A waterproof cloth, 1.5 mm thick, lines the lower part of a litter drum, and its upper hem must lie tight against the shell so that no litter creeps behind. This part holds the hem. Measured from the drum's axis at mid-length, the shell's outside radius is 205 mm, 202.5 mm at 105 mm along, 192.5 mm at 170 mm, 173 mm at 198 mm, 135 mm at 206.3 mm and 100 mm at 208.3 mm; its wall is 3 mm. The hem ends 105 mm below the axis. Two other parts press down on this one from 100 mm below the axis, at front and rear. The level litter begins 137 mm below the axis. Cloth and holder are bonded together, and leave through a mouth about 410 mm long and 360 mm wide. Claws pull at the hem, and urine reaches it. 40,000 a year, plus spares.

The hem needs even pressure all round, which a few clips would not give. A closed ring does. It is moulded in ABS, which stands urine and bonds to the cloth.

Its outer face follows the inside of the shell at a distance of 1.275 mm. The 1.5 mm cloth is thus squeezed by 15 per cent, enough to close the gap without forcing the shell.

The ring is 2.5 mm thick and 16.5 mm high, from 100 to 116.5 mm below the axis. It starts right where the parts that hold it down end, covers the cut edge of the cloth, and ends 20 mm above the litter. Since the drum narrows downward there, the ring is widest at its top edge, and pressing it down wedges it against the cloth. The same slope lets it leave the mould without slides, parted at that wide edge. At about 408 mm long it just passes the mouth.

The top edge leaves no gap under the parts that press on it, because the hem can't spare one. With a gap of only 0.5 mm, claws or the cloth's own spring could lift the ring by that much. The gap at front and rear would then open by about 0.27 mm, more than the 0.225 mm of squeeze, and the hem would be loose there.

The model, in build123d:

```python
"""Liner frame, drawn upside down: z = 0 lies 100.5 below the drum's axis, just under the frame's top edge, and z runs downward."""

import math
from build123d import *

WALL = 3  # the drum's shell
PANEL = 2.5  # the ring's own thickness
DRUM_R, DRUM_END = 205, 209
DRUM_OUTLINE = [(0, DRUM_R), (55, 204), (105, 202.5), (145, 198.5), (170, 192.5), (187, 184.5), (198, 173), (203, 158), (206.3, 135), (208.3, 100), (DRUM_END, 55)]
LINER = (270, 100.5)
LINER_T = 1.5
FRAME_TOP = -0.5  # the top edge, which meets the parts that hold the frame down
FRAME_H = 16  # from z = 0 to the lower edge
FRAME_INSET = WALL + 0.85 * LINER_T  # the frame squeezes the liner's hem against the shell


def sin(degrees):
    return math.sin(math.radians(degrees))


def cos(degrees):
    return math.cos(math.radians(degrees))


def polar(radius, angle):
    return radius * cos(angle), radius * sin(angle)


def offset_outline(points, inset, last_way):
    """Points and end directions of a curve of the drum, moved inward by inset."""
    ways = [polar(1, -1), last_way]
    curve = Edge.make_spline([Vector(p) for p in points], [Vector(w) for w in ways])
    spots = [(curve.position_at(k / 28), curve.tangent_at(k / 28)) for k in range(29)]
    moved = [(p.X + inset * t.Y, p.Y - inset * t.X) for p, t in spots]
    return [(0, DRUM_R - inset), *moved[1:]], ways


def drum_section(distance, inset):
    """The drum's outline in a plane at a distance from its axis."""
    curve = Edge.make_spline(*[[Vector(p) for p in part] for part in offset_outline(DRUM_OUTLINE, inset, (0, -1))])
    tip = curve.param_at_point(curve.intersect(Axis((0, distance, 0), (1, 0, 0)))[0])
    shares = [k / 24 for k in range(16)] + [1 - (k / 12) ** 2 / 3 for k in range(12, 0, -1)]
    quarter = [(p.X, math.sqrt(p.Y**2 - distance**2)) for p in (curve @ (tip * share) for share in shares)]
    half = [*quarter, ((curve @ tip).X, 0), *[(x, -y) for x, y in reversed(quarter)]]
    with BuildSketch() as section:
        with BuildLine():
            Spline(*half, *[(-x, y) for x, y in reversed(half[1:-1])], periodic=True)
        make_face()
    return section.face()


def frame_body(inset):
    """The room inside the liner's hem, smaller all round by inset."""
    with BuildPart() as body:
        loft([Pos(0, 0, z) * drum_section(LINER[1] + z, FRAME_INSET + inset) for z in (FRAME_TOP, FRAME_H / 2, FRAME_H)])
    return body.part


with BuildPart() as frame:
    add(frame_body(0))
    add(frame_body(PANEL), mode=Mode.SUBTRACT)

result = frame.part
```
